Tilting part of a hollow robot wrist. Datum: wrist centre; tilt axis y, tool axis x; mm.

- It swings ±130° between prongs 126 apart.
- Tilt reducer output at y = −45: Ø54, six M5 on Ø32 from 30°, Ø4 pin at 0°. Round it the reducer's fixed nose, Ø72, reaches in from the prong to y = −48.
- Bearing trunnion on y = 56: Ø50 spigot, four M4 on Ø61 at 45°; behind it a 47 × 4 end cap at y = 21.5.
- Tool reducer on x = 100: Ø88 spigot, eight M4 on Ø99 from 22.5°, Ø4 pin at 180°.
- Behind that, spur gears: wheel Ø58 on x, pinion Ø26 at y = 40, from x = 74 to 84. The pinion's shaft runs in two 8 × 19 × 6 bearings, x = 26 to 68, and meets a bevel gear on y. Two M3 screws with Ø9 washers, on x = 68, keep the bearings in.
- Seal 40 × 52 × 7, x = 61 to 68, round a Ø40 tube.
- An 18 mm cable passes along x.
- Gears run in grease, which can be changed. Peaks 56 N·m (tilt), 25 N·m (tool); 6 kg at x = 250. 300 a year.

The cable needs the middle, so the housing is a round body in front with two cheeks reaching back to the tilt axis. About 48 mm stays open between them.

The loads are small, and weight out here burdens every axis behind it, so it is A356. All the inner rooms are round and can be reached from the front or the sides. The casting is therefore made without a core, parted across z, and bored from the solid.

The front bore, Ø88 and 32 mm deep, holds the spur gears and centres the tool reducer; a side pocket makes room for the pinion. Both pinion bearings share one straight bore, which keeps them in line. The bevel gears work inside the +y cheek, which the end cap closes toward the cable.

The tilt reducer's screws come from inside, through a 12 mm wall. One M10 × 1 plug opens at the bevel gears and another at the bottom of the front room, with a 5 mm passage between the two rooms, so new grease pushes out the old.

The model, in build123d:

```python
"""Wrist housing."""

import functools
import math
from types import SimpleNamespace as Sizes
from build123d import *

def ring(circle, count, start=0.0, at=(0, 0)):
    """Evenly spaced spots on a bolt circle."""
    turns = [math.radians(start + 360 * k / count) for k in range(count)]
    return [(at[0] + circle / 2 * math.cos(t), at[1] + circle / 2 * math.sin(t)) for t in turns]


def box(u0, u1, v0, v1, radius=0):
    """The corners of a rectangle, as (u, v, radius)."""
    return [(u0, v0, radius), (u1, v0, radius), (u1, v1, radius), (u0, v1, radius)]


def moved(spots, u, v):
    return [(s[0] + u, s[1] + v, *s[2:]) for s in spots]


def flipped(spots):
    """The same spots, seen from the other side."""
    return [(u, -v) for u, v in spots]


PITCH = {3: 0.5, 4: 0.7, 5: 0.8, 6: 1, 8: 1.25, 10: 1.5, 12: 1.75, 16: 2}
CLEAR = {3: 3.4, 4: 4.5, 5: 5.5, 6: 6.6, 8: 9, 10: 11, 12: 13.5, 16: 18}
STOCK = 3  # machining stock on the castings
DRAFT = 1.5
LEAD = 0.6  # lead-in of seats and spigots
SNUG = 0.005
SHANK = {4: 5, 6: 8, 8: 10, 10: 12}  # diameter of a locating pin, and how deep it is pressed into its casting
PIN_HOLE = Sizes(reamed=1, drilled=1.5)  # the reamer goes so much deeper than that, and the drill than the reamer
DIAMOND = Sizes(head={4: 5, 6: 8, 8: 10, 10: 12}, land=0.2, waist=0.9, nose=2, room=0.5)  # lands and waist in diameters of the head; room over its nose
PLUG = Sizes(m=10, pitch=1, length=8)  # DIN 906 grease plugs
J5_UNIT = Sizes(back=(66, -15), flange=(93, -9, 0), nose=(72, 22), out=(54, 6, 25), bore=11, m=4, spots=ring(82, 8, 22.5), out_m=5, out_spots=ring(32, 6, 30),
                pin=(4, ring(82, 1)), out_pin=(4, ring(32, 1)))
J6_UNIT = Sizes(back=(88, -8), flange=(114, 0, 28), nose=(98, 35), out=(84, 18, 38), bore=48, seal=56, m=4, spots=ring(99, 8, 22.5), out_m=4, out_spots=ring(68, 6, 30),
                pin=(4, ring(99, 1, 180)), out_pin=(4, ring(68, 1, 15)))
B698 = (8, 19, 6)
SMALL_SEAT = B698[1] - SNUG
J6_SEAL = (40, 52, 7)
END_CAP = (47, 4)
FORK = Sizes(gap=63, floor=72, seat=70, rim=92, wall=6, bridge=462, roof=44, plate=80)
WRIST = Sizes(r=58, back=58, seat=100, floor=68, far=(-58, -30), near=(20, 56), far_r=44, near_r=38, screws=-33)
SPURS = Sizes(module=1, pinion=24, wheel=56, wide=8, backlash=0.08)
SHAFT_Y = SPURS.module * (SPURS.pinion + SPURS.wheel) / 2
MITRE = Sizes(module=1.25, teeth=20, face=6, hub=18, back=21, screw=17.6, key=16)
SPACER = 5  # between a mitre gear and its bearing; ground to set the mesh
CAP_SEAT, NEAR_BORE = 21.5, 50  # the end cap's shoulder, and the bore that it comes in by
WRIST_FILL, WRIST_DRAIN, GREASE_WAY = (0, SHAFT_Y), (80, 0), (38, -16)  # grease goes in at the mitres, on to the spurs, and out
RETAINERS = [(SHAFT_Y - 6.4, k * 11.1) for k in (-1, 1)]
TRUNNION = Sizes(flange=70, thick=6, bearing=74, nose=28, end=94, seal=80, throat=14, spots=ring(61, 4, 45))
WAYS = {"+X": (1, 0, 0), "-X": (-1, 0, 0), "+Y": (0, 1, 0), "-Y": (0, -1, 0), "+Z": (0, 0, 1), "-Z": (0, 0, -1)}
DOWN = (Align.CENTER, Align.CENTER, Align.MAX)


def point(axis, spot, level):
    """A spot lies on the two other axes, in their order; the level lies along the axis."""
    p = list(spot[:2])
    p.insert("XYZ".index(axis[-1]), level)
    return Vector(*p)


def on(side, spot=(0, 0), level=0, turn=0):
    """The place on a face that looks toward that side."""
    return Location(Plane(point(side, spot, level), x_dir=(0, 1, 0) if side[1] == "X" else (1, 0, 0), z_dir=WAYS[side])) * Rot(0, 0, turn)


def mitres(corners, inset):
    """An outline moved in by inset: for each corner its tip and radius, the ways in and out, and the angle between them."""
    pts = [Vector(c[0], c[1]) for c in corners]
    hand = math.copysign(1, sum(a.cross(b).Z for a, b in zip(pts, pts[1:] + pts[:1])))
    for k, corner in enumerate(corners):
        a, b = (pts[k] - pts[k - 1]).normalized(), (pts[(k + 1) % len(pts)] - pts[k]).normalized()
        turn = math.atan2(a.cross(b).Z, a.dot(b))
        tip = pts[k] + Vector(-a.Y - b.Y, a.X + b.X).normalized() * (hand * inset / math.cos(turn / 2))
        yield tip, max(corner[2] - inset * hand * math.copysign(1, turn), 1) if corner[2:] and corner[2] else 0, a, b, turn


def bends(corners, inset=0.0):
    """An outline moved in by inset: for each corner, where its arc starts, passes and ends."""
    arcs = []
    for tip, r, a, b, turn in mitres(corners, inset):
        run, left = r * math.tan(abs(turn) / 2), Vector(-a.Y - b.Y, a.X + b.X).normalized()
        arcs.append((tip - a * run, tip + left * math.copysign(r / math.cos(turn / 2) - r, turn), tip + b * run))
    return arcs


def rim(axis, corners, level, inset=0.0):
    arcs = [[point(axis, tuple(p), level) for p in arc] for arc in bends(corners, inset)]
    edges = []
    for arc, after in zip(arcs, arcs[1:] + arcs[:1]):
        if (arc[0] - arc[2]).length > 1e-6:
            edges.append(Edge.make_three_point_arc(*arc))
        edges.append(Edge.make_line(arc[2], after[0]))
    return Wire(edges)


def prism(axis, corners, start, end, inset=0.0):
    return Solid.extrude(Face(rim(axis, corners, start, inset)), point(axis, (0, 0), end - start))


def stepped(axis, corners, steps):
    """An outline lofted through (level, inset) steps."""
    return Solid.make_loft([rim(axis, corners, level, inset) for level, inset in steps], ruled=True)


def drafted(axis, corners, start, end, widest, inset=0.0, edge=0, angle=DRAFT):
    """A block that narrows both ways from its widest level; edge rounds the rims of its narrow ends."""
    levels = sorted({start, end, *([widest] if min(start, end) < widest < max(start, end) else [])})
    solid = stepped(axis, corners, [(v, inset + abs(v - widest) * math.tan(math.radians(angle))) for v in levels])
    if edge:
        groups = solid.edges().group_by(Axis((0, 0, 0), point(axis, (0, 0), 1)))
        solid = solid.fillet(edge, [e for group, level in ((groups[0], levels[0]), (groups[-1], levels[-1])) if level != widest for e in group])
    return solid


def revolved(axis, profile, at=(0, 0)):
    """A body of revolution from (radius, level, corner radius) points."""
    return Solid.revolve(Face(rim("Y", profile, 0)), 360, Axis.Z).moved(on("+" + axis, at))


def facing(side, corners, level, stock=STOCK + 2):
    return Sizes(kind="facing", side=side, corners=corners, top=level + stock * sum(WAYS[side]), floor=level)


def bore(side, at, d, top, floor, cored=0, fit=False, through=False):
    """A round seat; cored is the hole that is there already, and a fit has a lead-in."""
    return Sizes(kind="bore", side=side, spots=[at], d=d, top=top, floor=floor, cored=cored, fit=fit, through=through)


def drilled(side, spots, d, top, floor, flat=False, ream=False):
    return Sizes(kind="drilled", side=side, spots=spots, d=d, top=top, floor=floor, drill=floor, flat=flat, ream=ream)


def dowelled(side, pin, top, at=(0, 0), flip=False, deeper=PIN_HOLE.drilled, head=False):
    """Blind reamed holes for a pin's shank, or for a diamond pin's head; pin = (the shank's diameter, spots)."""
    (d, spots), way = pin, sum(WAYS[side])
    cut = drilled(side, moved(flipped(spots) if flip else spots, *at), DIAMOND.head[d] if head else d, top, top - way * (SHANK[d] + PIN_HOLE.reamed), ream=True)
    cut.drill -= way * deeper
    return cut


def tapped(side, spots, m, top, depth, drill=None, pitch=None):
    """Threads of a depth; drill is how deep the core hole goes, three pitches more if left out."""
    pitch, way = pitch or PITCH[m], sum(WAYS[side])
    return Sizes(kind="tapped", side=side, spots=spots, d=m, pitch=pitch, top=top, floor=top - way * depth, drill=top - way * (drill or depth + 3 * pitch))


def through(side, spots, m, top, thick, pitch=None):
    return tapped(side, spots, m, top, thick, thick, pitch)


def machine(cuts):
    """Takes the machined features out of the part that is being built."""
    for cut in cuts:
        if cut.kind in ("facing", "pocket"):
            add(prism(cut.side, cut.corners, cut.top, cut.floor), mode=Mode.SUBTRACT)
            continue
        if cut.kind == "keyseat":
            with BuildSketch(Plane(on(cut.side, cut.spots[0], cut.top))) as seat:
                SlotOverall(cut.long, cut.d, rotation=90)
            extrude(seat.sketch, cut.floor - cut.top, mode=Mode.SUBTRACT)
            continue
        with Locations(*[on(cut.side, spot, cut.top) for spot in cut.spots]):
            if cut.kind != "lead":
                Cylinder(cut.d / 2, abs(cut.top - cut.floor), align=DOWN, mode=Mode.SUBTRACT)
            if cut.kind in ("tapped", "drilled") and cut.drill != cut.floor:
                Cylinder((cut.d - (cut.pitch if cut.kind == "tapped" else 0.2)) / 2, abs(cut.top - cut.drill), align=DOWN, mode=Mode.SUBTRACT)
            if cut.kind in ("bore", "lead") and cut.fit:
                Cone(cut.d / 2, cut.d / 2 + LEAD, LEAD, align=DOWN, mode=Mode.SUBTRACT)


@functools.cache
def wrist_casting():
    front, (far, far_in), (near_in, near) = WRIST.seat + STOCK, WRIST.far, WRIST.near
    cheeks = [(WRIST.far_r, [(-60, far - 1.5), (42, far - 1.5), (80, far + 10), (80, far_in + 1), (-60, far_in + 1)]),
              (WRIST.near_r, [(-60, near_in - 1), (80, near_in - 1), (80, near - 8), (40, near + STOCK + 1), (-60, near + STOCK + 1)])]
    with BuildPart() as casting:
        add(revolved("X", [(0, 50), (WRIST.r, 50), (WRIST.r, 110), (0, 110)]) & drafted("Z", box(WRIST.back - 1, front + 1, -90, 90), -70, 70, 0))
        for r, plan in cheeks:
            side = [(-r, -r, r - 0.5), (14, -r, 40), (84, -22, 0), (84, 22, 0), (14, r, 40), (-r, r, r - 0.5)]
            add(prism("Y", side, -70, 70) & drafted("Z", plan, -60, 60, 0))
    return casting.part


OFFSET = (SHAFT_Y, 0)
REAR_BEARING_X = MITRE.back + SPACER
J5_NOSE_Y, J5_OUTPUT_Y = -FORK.seat + J5_UNIT.nose[1] + 1, -FORK.seat + J5_UNIT.out[2]
WRIST_HOLES = [
    tapped("+X", RETAINERS, 3, WRIST.floor, 7),
    drilled("+X", [GREASE_WAY], 5, WRIST.floor, 14),
    through("+Z", [WRIST_FILL], PLUG.m, WRIST.near_r, 14, PLUG.pitch),
    tapped("-Z", [WRIST_DRAIN], PLUG.m, -WRIST.r, 11, drill=15, pitch=PLUG.pitch),
]
WRIST_CUTS = [
    bore("+X", (0, 0), 2 * WRIST.r + 4, WRIST.seat + STOCK + 2, WRIST.seat),
    bore("+X", (0, 0), J6_UNIT.back[0], WRIST.seat, WRIST.floor, fit=True),
    bore("+X", OFFSET, SPURS.module * (SPURS.pinion + 2) + 1.5, WRIST.seat, WRIST.floor),
    bore("+X", (0, 0), J6_SEAL[1], WRIST.floor, WRIST.floor - J6_SEAL[2], fit=True),
    bore("+X", (0, 0), J6_SEAL[0] + 4, WRIST.floor - J6_SEAL[2], WRIST.back - 3),
    bore("+X", OFFSET, SMALL_SEAT, WRIST.floor, REAR_BEARING_X, fit=True),
    drilled("+X", [OFFSET], 15, REAR_BEARING_X, 10, flat=True),
    tapped("+X", J6_UNIT.spots, 4, WRIST.seat, 11),
    dowelled("+X", J6_UNIT.pin, WRIST.seat),
    facing("+Y", box(-46, 56, -46, 46), WRIST.near[1], stock=6),
    bore("+Y", (0, 0), NEAR_BORE, WRIST.near[1], CAP_SEAT + END_CAP[1] + 1, fit=True),
    bore("+Y", (0, 0), END_CAP[0], CAP_SEAT + END_CAP[1] + 1, CAP_SEAT, fit=True),
    bore("+Y", (0, 0), 44, CAP_SEAT, WRIST.near[0] - 2, through=True),
    bore("+Y", (0, 0), 44, WRIST.far[1] + 2, WRIST.screws),
    tapped("+Y", TRUNNION.spots, 4, WRIST.near[1], 8),
    bore("-Y", (0, 0), J5_UNIT.nose[0] + 3, WRIST.far[0] - 2, J5_NOSE_Y),
    bore("-Y", (0, 0), J5_UNIT.out[0], J5_NOSE_Y, J5_OUTPUT_Y, fit=True),
    drilled("-Y", J5_UNIT.out_spots, CLEAR[5], J5_OUTPUT_Y, WRIST.screws),
    dowelled("-Y", J5_UNIT.out_pin, J5_OUTPUT_Y),
]

with BuildPart() as wrist:
    add(wrist_casting())
    machine(WRIST_CUTS + WRIST_HOLES)

result = wrist.part
```
